Two floor pedals of a small electric vehicle stand on a 3 mm aluminium floor sheet. A driver who stamps on one of them would bend that sheet. A part is wanted under the floor to spread the force.

Datum: midway between the pedals, x across, y forward.

- Each pedal has a sole of 70 x 110 mm, centred at x = ±95.
- Each sole has two M5 threads, 10 mm deep, at y = ±35. The screws come up from below.
- A stamp of 600 N acts about 160 mm above the floor and tips the pedal forward.
- The heads of floor rivets begin at y = 75.
- Nothing may hang more than 15 mm below the floor, because stones pass there.
- Two vehicles a year, each with one such part.

Tipping about the front edge of its sole, a pedal pulls on its rear screw with 600 x 160 / 90 = 1.07 kN. The part has to spread that pull over more of the floor.

One flat plate of 300 x 130 mm serves both pedals. It reaches 20 mm beyond the soles at the sides and 10 mm at their ends, and stops 10 mm short of the rivet heads. At 4.76 mm it is 3.8 times as stiff as the 3.04 mm floor, so the two together bend about a fifth as much as the floor alone.

Plate and screw heads hang under 10 mm below the floor. An M5 x 16 screw passes both sheets and still has 8 mm of thread in the sole. Laser cutting gives the outline, the 20 mm corners and the four 5.5 mm holes at once. Aluminium 5052, powder-coated, stands the wet.

The model, in CadQuery:

```python
"""Pedal plate. The datum midway between the pedals lies at X = 0, Y = 1610."""

import cadquery as cq

SIDES = (1, -1)
PLATE = 4.76
CLEAR = {3: 3.4, 4: 4.5, 5: 5.5, 6: 6.6, 8: 9, 10: 11, 12: 13}  # clearance holes by thread
PEDAL_X, PEDAL_Y, PEDAL_SCREW, PEDAL_PLATE = 95, 1610, 35, (300, 130)

PEDAL_SCREWS = [(s * PEDAL_X, PEDAL_Y + k * PEDAL_SCREW) for s in SIDES for k in SIDES]

result = (
    cq.Workplane("XY")
    .center(0, PEDAL_Y)
    .rect(*PEDAL_PLATE)
    .extrude(PLATE)
    .edges("|Z")
    .fillet(20)
    .cut(cq.Workplane("XY").pushPoints(PEDAL_SCREWS).circle(CLEAR[5] / 2).extrude(PLATE))
)
```
